The base carries a collaborative arm on a cart and houses its controller. Datum: centre of the deck's bolt square, y rearward, z up.

- Deck: M10 threads at (±61, ±61); 6 mm dowels at (−66, 30) and (66, −30).
- First joint: seats at z = 158, Ø118, with a Ø95.9 pilot and motor below and wiring down to z = 45. Twelve M4×16 screws enter it from below on Ø103, at 11, 33 and 55° either side of front and rear; a 4 mm pin sits at (−51.5, 0).
- Controller: on a 106.4 × 186.4 × 3 mm plate centred at y = 20, flush with the deck over a 1 mm gasket; M3 screws 92 × 172 apart.
- Five M16×1.5 connectors at the rear, z = 25, x = 0, ±23, ±46.

Loads: 335 N m about the axis, 350 N m tipping. Stay within x ±90, y −90 to 130. Coolant mist. 200 a year.

A hollow box that grows into a round column suits a sand casting with one core. A356 casts well at a 4.5 mm wall, and 200 a year would not repay a die.

The foot is 160 × 200 × 46 mm, with its extra length behind for the controller. The deck bolts stand in open corners on seats 45 mm up, where a key reaches them from above. Tipping pulls hardest over a diagonal, with about 350 / 0.173 = 2.0 kN on one bolt.

The column turns from nearly square at the foot to Ø118 at the joint. There an 8 mm ledge, bored Ø96, centres the joint. Twelve M4 screws at 5.5 kN hold 12 × 5.5 × 0.15 × 51.5 = 510 N m by friction, so the pin only clocks. Below the ledge a Ø111 bore clears the 7 mm screw heads. The screws' centres lie within x ±42.2, so a driver reaches them through the 94 mm wide hatch opening. An O-ring groove outside the screws seals the joint.

The model, in build123d:

```python
"""Base."""

import math
from bisect import bisect
from functools import cache
from itertools import accumulate
from build123d import *

class Sizes:
    """A named set of sizes."""

    def __init__(self, **sizes):
        vars(self).update(sizes)


SHOULDER_HEIGHT = 362  # mounting face to J2
GAP = 0.5  # between faces that turn on each other
PLAY = 0.03
MOUNT_PLAY = 0.1
LEAD_IN = 0.5
WALL = 4.5  # of the castings
DRAFT = 1.3  # degrees by which the foot's sides taper upward
PITCH = {2.5: 0.45, 3: 0.5, 4: 0.7, 5: 0.8, 6: 1, 10: 1.5}  # cap screws are of class 12.9, countersunk ones of 10.9
CORD, CORD_GROOVE = 1.5, 1.2  # O-ring section, and the depth of its groove
CRUSH_CENTRE = 0.6
BAND_SEAT = 1.2
BOSS_RECESS = 1.5  # centres the flexspline
LOCK = 5
NOSE_SHOULDER = 2.5  # behind the crossed roller bearing
OUTPUT_PILOT = 2.5
CAN_RELIEF = 0.4  # a motor can is so much thinner behind its pilot
REAR_BEARING = (17, 26, 5)  # 6803
BUSH = Sizes(throat=7.6, d=13, length=3, seat=2, flare=2.4)  # keeps the bus off each end of the cable tube
BRAKE = Sizes(seat=20, flats=17.5, bore=23, pilot=30, plate=1.5, disc=2, lift=0.1, room=2, rim=7, lead_hole=4.5)
CARRIER = 4
CARRIER_SPIGOT = 1.5
READ_GAP = 1.3  # disc to board; its reader takes up 0.9
MOTOR_HUB = Sizes(d=21, nose=19.5, bore=13.4, length=9.7, bearing=3.2)
OUTPUT_HUB = Sizes(d=21, length=8.5, sleeve=11.5, screw=(3, 5), screw_z=4, screw_angle=55)
BOARD = Sizes(bore=13, thick=2, posts=47, post_angles=(-30, 30, 150, 210), boss=7, bridge=19.3)
LARGE_DRIVE = Sizes(name="Large drive board", d=92, motor_notch=(140, 35, 14), brake_notch=(180, 32, 6), ties=[(26.5, 25), (34.5, 25)], clip_in=None, clip_out=(150, 290),
                    bus_in=(34, -4), bus_out=(9, -27), motor=(5, 33.5), brake=(-33, -20), motor_plug="MR60", fuse=None)


def joint_size(**sizes):
    """The catalogue sizes of a joint's parts, and the stations along its axis that follow from them."""
    s = Sizes(**sizes)
    s.ratio = s.gear[1] + 1  # flexspline held, circular spline turning
    s.hub_z = s.gear_length - BOSS_RECESS
    s.spline_z = s.hub_z - s.spline_w
    s.race_z = s.hub_z + s.plate + GAP + NOSE_SHOULDER
    s.face_z = s.race_z + s.race[2]
    s.floor_z = s.face_z - OUTPUT_PILOT - GAP
    s.heel_z, s.nose_z = s.race_z - NOSE_SHOULDER, s.face_z + LOCK
    s.link_z = s.nose_z + GAP
    s.front_z = s.hub_z + GAP
    s.tip_z = s.front_z + s.front_bearing[2]
    s.stator_z = -s.bulkhead - 1 - s.winding
    s.stack_z = s.stator_z - s.stack
    s.spool_z = s.stack_z - 3.5
    s.brake_z = s.stack_z - s.winding - BRAKE.room
    s.carrier_z = s.brake_z - s.brake.length
    s.boss_z = s.carrier_z + s.brake.nest
    s.rear_z = s.boss_z - REAR_BEARING[2]
    s.end_z = s.carrier_z - CARRIER_SPIGOT
    s.back_z = s.carrier_z - CARRIER
    s.board_z = s.rear_z - MOTOR_HUB.length - READ_GAP
    s.disc_z = s.board_z - BOARD.thick - READ_GAP
    s.tube_z = s.disc_z - OUTPUT_HUB.length + BUSH.seat
    s.tube_length = s.floor_z - BUSH.seat - s.tube_z
    s.room, s.thread, s.lock_thread = s.spline_d + 1.4, s.spline_d + 3, s.race[1] + 2
    s.spigot, s.ring_d, s.tail = s.d - 2 * s.skirt_wall, s.d - 2 * BAND_SEAT, s.can - CAN_RELIEF
    s.ring_angles = [(k + 0.5) * 360 / s.ring[0] for k in range(s.ring[0])]
    s.nose_groove, s.skirt_seal = s.thread + 0.5 - 2 * CORD_GROOVE, s.spigot - 2 * CRUSH_CENTRE - CORD
    return s


LARGE = joint_size(  # J1 and J2
    name="Large", d=118, waist=(0.5, 50.5), seat=8, skirt=17.5, skirt_wall=5.5, play=MOUNT_PLAY, ring=(12, 5, 12),
    gear=(32, 120), spline_d=110, spline_w=14, pitch_d=81.3, gear_length=44, well=(84, 6), boss=(26, 52, 7), cup_bolts=(12, 41, 6, 16), spline_bolts=(12, 100, 5, 20),
    motor_d=85, stack=23, winding=5.5, gap_d=63, rotor_bore=51, leads_at=39.8, lead_pitch=3.2, can=96, bulkhead=11,
    shaft=25, flats=22, shaft_seal=(25, 32, 4), front_bearing=(20, 32, 7), race=(70, 100, 13), static_kn=27.7, collar=80, seal_d=90, plate=6.5,
    output=(16, 61, 5, 25), pilot=52, web=8, drive=LARGE_DRIVE, clock=15, brake=Sizes(d=76, length=17, nest=8.5, torque=3.2),
    gear_torque=(281, 459), motor_torque=2.4, amps=26, rpm=4600, rated=200, peak=335,
    grams=Sizes(spline=445, cup=178, plug=267, stack=291, winding=174, rotor=191, race=350, brake=370, lining=30))
BASE_MOUNT = Sizes(circle=103, screw=(4, 16), angles=[side + k for side in (0, 180) for k in range(-55, 56, 22)], ledge=8, dowel=(4, 12), dowel_angle=90)
SHOULDER_MOUNT = Sizes(ring=LARGE.ring, ring_angles=range(5, 303, 27), ring_d=LARGE.d, spigot=LARGE.spigot, skirt=16, ledge=4, bore=100)
SHOULDER_COVER = Sizes(d=80, opening=74, edge=3.6, height=9.5, spigot=4, screws=BOARD.posts, head=6)
LOWER_SHOULDER = Sizes(
    radius=64, offset=50, side=42, neck=108, rim=88, crown=15, square=20, hand=1, cover=SHOULDER_COVER, cover_z=93.5, cover_angle=45,
    joint=LARGE, stands_on=LARGE, driven=False, mount=SHOULDER_MOUNT, inset=3, drum_wall=6,
    rows=[((-8, -98), (108, -96), -16, 100, 2, 2), ((-7, -89), (99, -82), -8, 96, 2.2, 2.2), ((-7, -79), (86, -68), 0, 93, 3, 2.8),
          ((-13, -70), (76, -53), 1, 90, 6, 4.5), ((-24, -62), (71, -36), -1, 88, 12, 8), ((-36, -53), (68, -17), -2, 88, 20, 14)])
FOOT = Sizes(width=160, length=200, height=46, corner=26, edge=2)
FOOT_SHIFT = (FOOT.length - FOOT.width) / 2  # the controller's bay stands out behind
BASE_TOP = SHOULDER_HEIGHT - LOWER_SHOULDER.neck - LARGE.skirt - LARGE.link_z - LARGE.seat
BASE_ROWS = [(44, 76.8, 7), (56, 75.6, 6), (68, 71.6, 4.5), (80, 66.9, 3.5), (92, 63.7, 2.85), (104, 61.9, 2.5), (116, 60.8, 2.3), (128, 60.1, 2.15), (140, 59.6, 2.05), (152, 59.2, 2), (164, 58.8, 2)]
BOLT = Sizes(size=10, length=60, washer=(10.5, 20, 2), square=122, seat=45, scallop=36, radius=11, hole=11)
SCALLOPS = BOLT.square + BOLT.scallop - 2 * BOLT.radius  # between the middles of the open corners in which the bolts stand
BASE_SEAL = Sizes(d=112, groove=2.4)  # under J1, outside its screws
BASE_COLLAR, HEAD_ROOM = 10, (111, 18)  # the cast collar under J1, and the bore beneath its ledge that clears the screws' heads
FOOT_DOWELS = [(-66, 30), (66, -30)]
HATCH = Sizes(width=94, length=174, corner=12, ledge=6.5, thick=3.04, gasket=1, recess=3.85, sole=9, boss=11, boss_top=14)
SOCKET = Sizes(xs=range(-46, 47, 23), z=25, thread=16, pitch=1.5, seat=118.5, pad=21, wall=10, tail=15,
               coupling=12, barrel=15, insert=8.2, reach=12, deep=9)  # M12 connectors after IEC 61076-2-101 and -111
FLIP = Rot(180, 0, 0)
UP = (Align.CENTER, Align.CENTER, Align.MIN)


def frame(origin, x, z):
    return Plane(origin, x, z).location


def polar(radius, angle, z=0):
    return Vector(radius * math.cos(math.radians(angle)), radius * math.sin(math.radians(angle)), z)


def outline(*corners):
    """Half the section of a turned shape. A corner is (diameter, z); a third number is its chamfer or, if negative, its radius."""
    with BuildSketch(Plane.XZ) as section:
        with BuildLine():
            Polyline([(d / 2, z) for d, z, *_ in corners], close=True)
        make_face()
        for d, z, edge in (c for c in corners if len(c) == 3):
            corner = section.vertices().sort_by_distance((d / 2, z))[0]
            if edge > 0:
                chamfer(corner, edge)
            else:
                fillet(corner, -edge)
    return section.sketch


def annulus(bore, d, low, high):
    return outline((bore, low), (d, low), (d, high), (bore, high))


def turned(*corners):
    with BuildPart() as shape:
        revolve(outline(*corners), Axis.Z)
    return shape.part


def at_angles(angles, d, z, up=True):
    return [Pos(polar(d / 2, angle, z)) * (Pos() if up else FLIP) for angle in angles]


def within(place, places):
    return [place * p for p in places]


def holes(places, d, depth, thread=0, pitch=0, sink=0, reamed=False, point=140):
    """A pattern of holes, each going down from its place. With a thread depth, d is the thread's size; sink is a countersink's diameter."""
    pitch = pitch or (PITCH[d] if thread else 0)
    return Sizes(places=places, d=d, drill=round(d - pitch, 2), depth=depth, thread=thread, pitch=pitch, sink=sink, reamed=reamed, point=point)


def clear(size):
    return {2.5: 2.7, 3: 3.4, 4: 4.5, 5: 5.5, 6: 6.6}[size]


def drill(patterns):
    """Cuts patterns of holes from the piece that is being built."""
    for h in patterns:
        mouth = [(h.sink + 0.4, 0.2), (h.d, (h.d - h.sink) / 2)] if h.sink else [(h.d, 0.2)]
        tapped = [(h.d, -h.thread), (h.drill, -h.thread)] if 0 < h.thread < h.depth else []
        end = h.drill if tapped else h.d
        cutter = turned((0, 0.2), *mouth, *tapped, (end, -h.depth), (0, -h.depth - round(end / 2 / math.tan(math.radians(h.point / 2)), 3)))
        add([place * cutter for place in h.places], mode=Mode.SUBTRACT)


@cache
def quadrant(power):
    """Points round a quarter of a unit section, closer together in its corner. Power 2 is round, 20 nearly square."""
    turns = [k * math.pi / 800 for k in range(401)]
    fine = [Vector(math.cos(t), math.sin(t)) / (abs(math.cos(t)) ** power + math.sin(t) ** power) ** (1 / power) for t in turns]
    length = [0, *accumulate((b - a).length for a, b in zip(fine, fine[1:]))]
    run = [s + 0.3 * math.atan2(p.Y ** (power - 1), abs(p.X) ** (power - 1)) for s, p in zip(length, fine)]
    spots = [(bisect(run, s := run[-1] * k / 10) - 1, s) for k in range(1, 10)]
    return [Vector(1, 0), *(fine[i] + (fine[i + 1] - fine[i]) * ((s - run[i]) / (run[i + 1] - run[i])) for i, s in spots), Vector(0, 1)]


def quarter(centre, across, up, power, draft=0, lift=lambda spot: 0):
    """A quarter of a lofted section, from centre + across to centre + up; lift crowns its top."""
    lean = math.tan(math.radians(draft)) * up.length / across.length * min(1, power - 2)
    feet = [centre + across * (p.X * (1 - lean * p.Y)) for p in quadrant(power)]
    points = [foot + (up + up.normalized() * lift(foot)) * p.Y for foot, p in zip(feet, quadrant(power))]
    slope = lift(centre - across.normalized() / 2) - lift(centre + across.normalized() / 2)
    ways = [(up - across * lean).normalized() * (points[1] - points[0]).length, (up.normalized() * slope - across.normalized()) * (points[-1] - points[-2]).length]
    return Edge.make_spline(points, ways, parameters=list(range(len(points))), scale=False)


@cache
def column_body(wall=0):
    """The base's column, square at the foot and round at the top."""
    corners = ((1, 1), (-1, 1), (-1, -1), (1, -1))
    return Solid.make_loft([Wire([quarter(Vector(0, 0, z - wall), Vector(x * (half - wall), 0), Vector(0, y * (half - wall)), n) for x, y in corners]) for z, half, n in BASE_ROWS])


def mount_screws(m, z, up=True):
    return at_angles(m.angles, m.circle, z, up)


def mount_dowel(m, z, up=True):
    """Its x points away from the joint's axis."""
    return within(Rot(0, 0, m.dowel_angle), at_angles([0], m.circle, z, up))


def ledge_holes(m, place):
    """The holes in a casting's ledge, whose face lies at the place."""
    depth = m.ledge + 3
    return [holes(within(place, mount_screws(m, 0)), clear(m.screw[0]), depth), holes(within(place, mount_dowel(m, 0)), m.dowel[0] + PLAY, depth, reamed=True)]


def wall_holes(places, part):
    """Spot faces and fine threads for parts that are screwed into a wall."""
    return [holes([p * Pos(0, 0, 2) for p in places], part.pad, 2, point=180), holes(places, part.thread, part.wall, thread=part.wall, pitch=part.pitch)]


def grid(width, length, y, z, up=True):
    return [Pos(i * width / 2, y + j * length / 2, z) * (Pos() if up else FLIP) for i in (-1, 1) for j in (-1, 1)]


def base_bolts(z):
    return grid(BOLT.square, BOLT.square, 0, z)


def hatch_screws(z):
    return grid(HATCH.width - 2, HATCH.length - 2, FOOT_SHIFT, z, up=False)


SOCKETS = [frame((x, SOCKET.seat, SOCKET.z), (1, 0, 0), (0, 1, 0)) for x in SOCKET.xs]


def foot_body(stock=0):
    grown = 2 * stock * math.tan(math.radians(DRAFT))
    with BuildPart() as foot:
        with BuildSketch(Plane.XY.offset(-stock)), Locations((0, FOOT_SHIFT)):
            RectangleRounded(FOOT.width + grown, FOOT.length + grown, FOOT.corner + grown / 2)
        extrude(amount=FOOT.height + stock, taper=DRAFT)
        fillet(foot.edges().group_by(Axis.Z)[-1], FOOT.edge)
        add(column_body())
    return foot.part


def base_room():
    """The controller's bay and the hollow of the column, less the bosses for the bolts and the hatch's blind screws, and the ledge for J1."""
    with BuildPart() as room:
        with BuildSketch(Plane.XY.offset(HATCH.sole)), Locations((0, FOOT_SHIFT - 1)):
            RectangleRounded(FOOT.width - 11, FOOT.length - 13, FOOT.corner - WALL)
        extrude(amount=FOOT.height - WALL - HATCH.sole)
        fillet(room.edges().filter_by(Plane.XY), 2)
        add(column_body(WALL))
        with Locations((0, 0, BASE_TOP - BASE_COLLAR)):
            Box(FOOT.width, FOOT.width, BASE_COLLAR, align=UP, mode=Mode.SUBTRACT)
        boss = BOLT.hole + 2 * WALL
        with BuildSketch():
            with Locations((0, -BOLT.square / 2 - 10)), GridLocations(BOLT.square + 20, 0, 2, 1):
                RectangleRounded(boss + 20, boss + 20, boss / 2)
            with Locations((0, BOLT.square / 2)), GridLocations(BOLT.square + 20, 0, 2, 1):
                SlotCenterToCenter(20, boss)
        extrude(amount=BOLT.seat, mode=Mode.SUBTRACT)
        with BuildSketch(Plane.XY.offset(BOLT.seat - 6)), GridLocations(SCALLOPS, SCALLOPS, 2, 2):
            RectangleRounded(BOLT.scallop + 2 * WALL, BOLT.scallop + 2 * WALL, BOLT.radius + WALL)
        extrude(amount=BASE_TOP, mode=Mode.SUBTRACT)
        with Locations([place.position for place in hatch_screws(0)]):
            Cylinder(HATCH.boss / 2, HATCH.boss_top, align=UP, mode=Mode.SUBTRACT)
    return room.part


ON_BASE = Pos(0, 0, BASE_TOP) * Rot(0, 0, 90)


def base_holes():
    return [*ledge_holes(BASE_MOUNT, ON_BASE),
            holes([p * FLIP for p in base_bolts(0)], BOLT.hole, BOLT.seat + 4), holes([Pos(x, y) * FLIP for x, y in FOOT_DOWELS], 6, 6, reamed=True),
            holes(hatch_screws(HATCH.recess), 3, 7, thread=5), *wall_holes(SOCKETS, SOCKET)]


with BuildPart() as base:
    add(foot_body())
    split(bisect_by=Plane.XY.offset(BASE_TOP), keep=Keep.BOTTOM)
    for ledge, corner, depth in ((0, HATCH.corner, HATCH.boss_top + 1), (HATCH.ledge, HATCH.ledge + 1, HATCH.recess)):
        with BuildSketch(), Locations((0, FOOT_SHIFT)):
            RectangleRounded(HATCH.width + 2 * ledge, HATCH.length + 2 * ledge, corner)
        extrude(amount=depth, mode=Mode.SUBTRACT)
    add(base_room(), mode=Mode.SUBTRACT)
    (wide, high), under = HEAD_ROOM, BASE_TOP - BASE_MOUNT.ledge
    revolve(outline((0, BASE_TOP), (LARGE.can + 2 * LEAD_IN, BASE_TOP), (LARGE.can, BASE_TOP - LEAD_IN), (LARGE.can, under), (wide, under), (wide, under - high), (0, under - high)),
            Axis.Z, mode=Mode.SUBTRACT)
    revolve(annulus(BASE_SEAL.d - BASE_SEAL.groove, BASE_SEAL.d + BASE_SEAL.groove, BASE_TOP - CORD_GROOVE, BASE_TOP), Axis.Z, mode=Mode.SUBTRACT)
    with BuildSketch(Plane.XY.offset(BOLT.seat)), GridLocations(SCALLOPS, SCALLOPS, 2, 2):
        RectangleRounded(BOLT.scallop, BOLT.scallop, BOLT.radius)
    extrude(amount=BASE_TOP, mode=Mode.SUBTRACT)
    drill(base_holes())

result = base.part
```
